A 33 kg vacuum pump hangs from this ring, inlet up or with its axis horizontal and its weight no more than 300 mm from the inlet face. The ring meets an ISO-F 250 port: 335 mm outside, twelve 11 mm holes on a 310 mm circle, and a 261 mm recess for the centring ring. Measured down from the inlet face, the stainless casing's 252.9 mm end reaches up to 8.5 mm and its 257 mm shoulder stands at 16 mm; a 260.6 mm screen, 0.5 mm thick, lies level with the casing's end under a sprung wire ring, 2.5 mm thick and 263 mm across, that users pull out by hand; the joint must hold 1e-9 mbar after baking at 120 °C, ring and joint must stay whole if the rotor bursts with about 90 kJ, and 400 rings are needed a year.

The port standard fixes the outline and holes; what remains is to join the casing and hold the screen. I turn the ring from stainless steel 304, like the casing, so the two can be welded without a rubber seal, and drill it.

It is 16 mm thick. With the axis horizontal the moment is at most 33.3 × 9.81 × 0.3 = 98 N m, which adds 4 × 98 / (12 × 0.31) = 105 N to the most loaded bolt. A burst has still to be tested.

The 261 mm recess is 8.5 mm deep and ends in a ledge 4 mm wide. The ledge is level with the casing's end, so the screen's rim covers the weld seam. A groove 2.5 mm high and 1 mm deep starts 0.5 mm above the ledge, just the screen's thickness, so the wire ring holds the screen down. Above the groove 5.5 mm of plain recess is left for the centring ring.

The model, in build123d:

```python
"""Inlet flange. Heights run up from the floor under the pump; the inlet face is at z = 300."""

from build123d import *

edge = 0.8
inlet_z, inlet_r, inlet_t, recess_r = 300, 167.5, 16, 130.5
inlet_holes, inlet_hole_d, inlet_sink_d = (155, 12, 15), 11, 12.6  # patterns are radius, count, first angle
screen_z = 291.5
screen_t = 0.5
ring_r = 130.25
ring_wire = 2.5
seam_r = 126.5  # the inlet flange is TIG welded 3 deep from inside and stitched outside; the weldment is then turned


def turned(section):
    with BuildPart() as body:
        with BuildSketch(Plane.XZ):
            with BuildLine():
                Polyline(section, close=True)
            make_face()
        revolve(axis=Axis.Z)
    return body.part


under_inlet_z = inlet_z - inlet_t
ring_z = screen_z + screen_t + ring_wire / 2
inlet_outside = [(inlet_r - edge, under_inlet_z), (inlet_r, under_inlet_z + edge), (inlet_r, inlet_z - edge), (inlet_r - edge, inlet_z)]
inlet_inside = [(seam_r, under_inlet_z), (seam_r, screen_z), (recess_r, screen_z), (recess_r, inlet_z)]
ring_groove = [(recess_r - 1, ring_z - ring_wire / 2), (ring_r + ring_wire / 2, ring_z - ring_wire / 2),
               (ring_r + ring_wire / 2, ring_z + ring_wire / 2), (recess_r - 1, ring_z + ring_wire / 2)]

with BuildPart() as flange:
    add(turned(inlet_outside + inlet_inside[::-1]))
    add(turned(ring_groove), mode=Mode.SUBTRACT)
    with Locations((0, 0, inlet_z)), PolarLocations(*inlet_holes):
        CounterSinkHole(inlet_hole_d / 2, inlet_sink_d / 2, inlet_t, 90)

result = flange.part
```
